In a ball nut, something has to lift the balls out of the screw's groove and lead them back to its start. Design that piece, 1,500 a year.

Origin: mid-nut on the screw axis, z up. The screw is 15 mm outside and 12.5 mm at the root, right-hand, 10 mm lead. Its 3.175 mm balls run on a 15.75 mm circle at 11.4° lead angle. They leave the groove, heading down, at x 12.5, y −7.9, z 0, and enter again at x −12.5, y 7.9. They run both ways, at up to 2,550 screw turns a minute, in grease.

The nut has two upright 6.5 mm holes at x, y (13.4, −7.9) and (−13.4, 7.9), joined below by a 6.5 mm wide slot from z −11.2 to −14. A lid closes the slot at z −14 and forms the lower half of the ball path. Its two horns, 3.4 mm wide, stand up into the ends of the duct as far as z −12 and are the outer wall of the bends.

The shape is intricate and the balls slide on it, so it is moulded in acetal. The parting line lies at the open underside, where a core can form the duct.

The foot is 6.4 mm wide and sits in the nut's slot with 0.05 mm of play a side. The two legs taper from 6.3 to 6.1 mm, so that they leave the mould. The duct is 3.5 mm wide for the 3.175 mm balls and turns them on a 4 mm radius.

A ball can't drop straight down at first, because the groove's flank still holds it. So each leg's mouth keeps the lead angle for 4.5 mm, until the ball has come clear of the groove, and only then turns upright.

A tongue on each leg fills the groove from 3 mm below the axis, so no ball can run past the exit. It follows the helix and clears the root by about 0.2 mm. Elsewhere the piece is cut back to 15.6 mm diameter, 0.3 mm off the screw.

The part in build123d (millimetres):

```python
"""Ball return. Lifts the balls out of the screw's groove and leads them back under it."""

from math import atan, atan2, degrees, hypot, pi, radians, tan
from build123d import *

LEAD = 10
PITCH_D = 15.75
NUT_TURNS = 2.5
LEAD_ANGLE = degrees(atan(LEAD / (pi * PITCH_D)))
LIFT = 4.5  # the balls keep the lead angle this far down, until they are clear of the screw
LEG_X, LEG_Y = NUT_TURNS * LEAD / 2 + LIFT * tan(radians(LEAD_ANGLE)), PITCH_D / 2
LEG_D = 6.4
DUCT_D = 3.5
DUCT_Z = -14
DUCT_BEND = 4
RETURN_TOP, LEG_WAIST, SCARF_D, TONGUE_D, TONGUE_TIP = -11.2, -7, 15.6, 2.9, -3
LID_L = 38
DUCT_L, DUCT_ANGLE = 2 * hypot(LEG_X, LEG_Y), -degrees(atan2(LEG_Y, LEG_X))
DRAFT = 0.6
SIDES = (1, -1)
ON_BASE = (Align.CENTER, Align.MIN)
UP = (Align.CENTER, Align.CENTER, Align.MIN)
DOWN = (Align.CENTER, Align.CENTER, Align.MAX)
LEGS = [(-s * LEG_X, s * LEG_Y) for s in SIDES]


def duct_plane():
    """The upright plane through both legs of the ball return."""
    return Plane.XZ.rotated((0, 0, DUCT_ANGLE))


def return_duct():
    """The ball return's way, open downward: across, round the inner wall of both bends, and up to the legs' waists."""
    with BuildPart() as duct:
        with BuildSketch(duct_plane()):
            with Locations((0, DUCT_Z)):
                Rectangle(DUCT_L, DUCT_BEND, align=ON_BASE)
            with Locations((0, DUCT_Z + DUCT_D / 2)):
                RectangleRounded(DUCT_L - DUCT_D, 2 * DUCT_BEND, DUCT_BEND - DUCT_D / 2, align=ON_BASE, mode=Mode.SUBTRACT)
        extrude(amount=DUCT_D / 2, both=True)
        with Locations(*[(x, y, DUCT_Z) for x, y in LEGS]):
            Cone(DUCT_D / 2 + 0.1, DUCT_D / 2 + 0.02, LEG_WAIST - DUCT_Z, align=UP)
    return duct.part


def tongue():
    """What fills the screw's groove behind the place where the balls leave it, on the +x side."""
    start = NUT_TURNS * LEAD / 2
    with BuildPart() as rib:
        with BuildLine() as path:
            Helix(LEAD, LEAD / 4, PITCH_D / 2)
        with BuildSketch(Plane(path.line @ 0, z_dir=path.line % 0)):
            Circle(TONGUE_D / 2)
        sweep(is_frenet=True)
    with BuildPart() as tip:
        with Locations(Plane((start, 0, 0), x_dir=(0, -1, 0), z_dir=(1, 0, 0))):
            add(rib.part)
        split(bisect_by=Plane.XY.offset(TONGUE_TIP), keep=Keep.BOTTOM)
    return tip.part


duct, rib, lean = return_duct(), tongue(), tan(radians(DRAFT))
with BuildPart() as scarf:  # room for the screw, less the two tongues that fill its groove
    Cylinder(SCARF_D / 2, LID_L, rotation=(0, 90, 0))
    with PolarLocations(0, 2):
        add(rib, mode=Mode.SUBTRACT)
with BuildPart() as piece:
    with BuildSketch(Plane.XY.offset(DUCT_Z)):
        SlotCenterToCenter(DUCT_L, LEG_D, rotation=DUCT_ANGLE)
    extrude(amount=RETURN_TOP - DUCT_Z, taper=DRAFT)
    with Locations(*LEGS):
        Cone(LEG_D / 2 - 0.05, LEG_D / 2 - 0.05 + RETURN_TOP * lean, -RETURN_TOP, align=DOWN)
    add(scarf.part, mode=Mode.SUBTRACT)
    add(duct, mode=Mode.SUBTRACT)
    for x, y in LEGS:  # each mouth opens toward the groove, at the lead angle
        with Locations((x, y, 0)):
            Cone(DUCT_D / 2 + 0.02, DUCT_D / 2 + 0.1, -LEG_WAIST, align=DOWN, mode=Mode.SUBTRACT)
        with Locations(Location((x, y, -LIFT), (0, LEAD_ANGLE * y / LEG_Y, 0))):
            Cylinder(DUCT_D / 2 - 0.05, 2 * LIFT, align=UP, mode=Mode.SUBTRACT)

result = piece.part
```
